A small ball screw runs in a pair of angular contact bearings. A lock nut has to close their inner rings, but cannot reach them directly. Design the piece between; 60 a year.

Heights in mm from the upper face of the inner rings:

- Journal: 6 diameter, plain up to 4, then M6 × 0.75 thread up to 10.5.
- Inner ring: 6 bore, 11 outside diameter, with 0.3 chamfers.
- A fixed bearing cap surrounds the journal from 0 to 4, with a bore of 13.5.
- Lock nut: 5 thick, 14.5 across its corners. It turns with the screw, must not touch the cap and needs its full thread.
- Load: the bearings' 20 N preload, and up to 400 N of thrust from the screw.

The nut is wider than the cap's bore, so it must sit above the cap. A length of 5 mm puts it 1 mm clear. It also keeps the nut 1 mm above the start of the thread, so it clamps the rings and does not jam on the thread's end. The nut then ends at 10, inside the 10.5 of thread.

The outside is 9: smaller than the 11 mm inner ring, so it touches only that ring, and 2.25 clear of the cap all round. The bore of 6.1 slides over the journal.

With 0.2 chamfers on the spacer and 0.3 on the inner ring, the two bear on each other between 6.6 and 8.6 diameter, or 24 mm². To keep the rings tight on the screw under 400 N of thrust, the nut must clamp harder than that. Tightened to 2.5 Nm, it presses with about 2.5 / (0.2 × 0.006) = 2080 N. With all the thrust on top that is 2480 N, or 103 MPa; 303 stainless yields at about 200 MPa.

It is a plain ring, turned and parted off from 303 stainless bar, then faced to length in a collet. The drawing must ask for end faces parallel within 0.01, which the model carries only as a comment: on a wedge-shaped spacer the nut would bend the journal and tilt the inner ring.

The model, in CadQuery:

```python
"""Bearing spacer."""

import cadquery as cq

# End faces parallel within 0.01, so that the nut doesn't bend the journal
SPACER_OD, SPACER_H, SPACER_BORE, SPACER_EDGE = 9, 5, 6.1, 0.2

result = (
    cq.Workplane("XY")
    .circle(SPACER_OD / 2)
    .circle(SPACER_BORE / 2)
    .extrude(SPACER_H)
    .edges("%CIRCLE")
    .chamfer(SPACER_EDGE)
)
```
